We need 40,000 feet a year, four for each 3.8 kg laboratory mixer. The mixer shakes sideways at up to 3,200 rpm and must not creep on a smooth bench.

Take the bench as zero height. The case floor is plastic, 3 mm thick, with its underside 7.5 mm up and a plain 7 mm hole for each foot. Inside the case a screw boss stands 5.7 mm from the hole's axis. Below the floor, a recessed case screw lies about 11 mm from the axis; the foot may cover it. The case is already shut when the feet go in, so they can only be fitted from outside.

One foot carries about 9 N at rest and up to 30 N when somebody leans on the machine. Benches are wiped with water and 70% ethanol.

The foot has to grip, carry 30 N and go in from below, so I make it in one piece of NBR, pressed in a shut mould.

The underside is a shallow suction cup, 28 mm across and 2.8 mm deep in the middle, with a flat ring 1 mm wide at its edge. Above it the body narrows to an 11 mm shoulder that bears on the case floor. Round the 7 mm stem that is 57 mm², so 30 N gives 0.53 MPa, which rubber carries easily.

The program draws the foot as it leaves the mould, with no weight on it. The cup's wall, only some 2 mm thick, bends nearly flat under 9 N. The solid middle, 12 mm across, comes down until its edge meets the bench; the hollow is 2.2 mm deep there, so a foot moulded just 7.5 mm high to the shoulder would let the case stand up to 2.2 mm too low. I therefore make the body between cup and shoulder 2.2 mm taller, which puts the shoulder 9.7 mm above the cup's edge; the case then stands at about 7.5 mm with the cup pressed flat. The program keeps the case at that height, so the free cup reaches 2.2 mm below the bench.

A button holds it: 10 mm across above the 7 mm hole, and inside the 5.7 mm to the boss. Its top tapers to 6 mm to find the hole. A blind hole about 3 mm wide runs down through button and stem, so the button can fold inward as it is pushed through, and also as it leaves the mould.

The part in OpenSCAD (millimetres):

```openscad
// Foot. A suction cup as moulded, at its place in the case. The mixer's weight presses it up to the bench, at 0.

$fn = 96;

WALL = 3;
BOTTOM = 7.5;
FLOOR = BOTTOM + WALL;
FOOT_D = 28;
STEM_D = 7;  // stem
HOLLOW = 2.8;  // height of the hollow under the cup
SINK = 2.2;  // how far the case comes down as the cup is pressed flat

r = FOOT_D / 2;
stem = STEM_D / 2;
hollow_r = ((r - 1) ^ 2 + HOLLOW ^ 2) / (2 * HOLLOW);

// Points between a and b on an arc, counterclockwise for a positive radius
function arc(a, b, radius, n = 24) =
    let (
        d = b - a,
        half = norm(d) / 2,
        side = sign(radius) * sqrt(radius ^ 2 - half ^ 2),
        c = (a + b) / 2 + [-d.y, d.x] / norm(d) * side,
        start = atan2(a.y - c.y, a.x - c.x),
        sweep = 2 * asin(half / radius)
    )
    [for (i = [1 : n - 1])
        let (t = start + sweep * i / n)
        c + abs(radius) * [cos(t), sin(t)]];

module profile() {
    polygon(concat(
        [[0, HOLLOW - SINK]],
        arc([0, HOLLOW - SINK], [r - 1, -SINK], -hollow_r),
        [[r - 1, -SINK], [r, -SINK], [r, 0.9 - SINK]],
        arc([r, 0.9 - SINK], [6, 4.8 - SINK], 32),
        [
            [6, 4.8 - SINK], [5.5, BOTTOM], [stem, BOTTOM], [stem, FLOOR],
            // button
            [stem + 1.5, FLOOR], [stem + 1.5, FLOOR + 1],
            [stem - 0.5, FLOOR + 3.5], [1.5, FLOOR + 3.5],
            [1.3, 6], [0, 6]
        ]
    ));
}

rotate_extrude() profile();
```
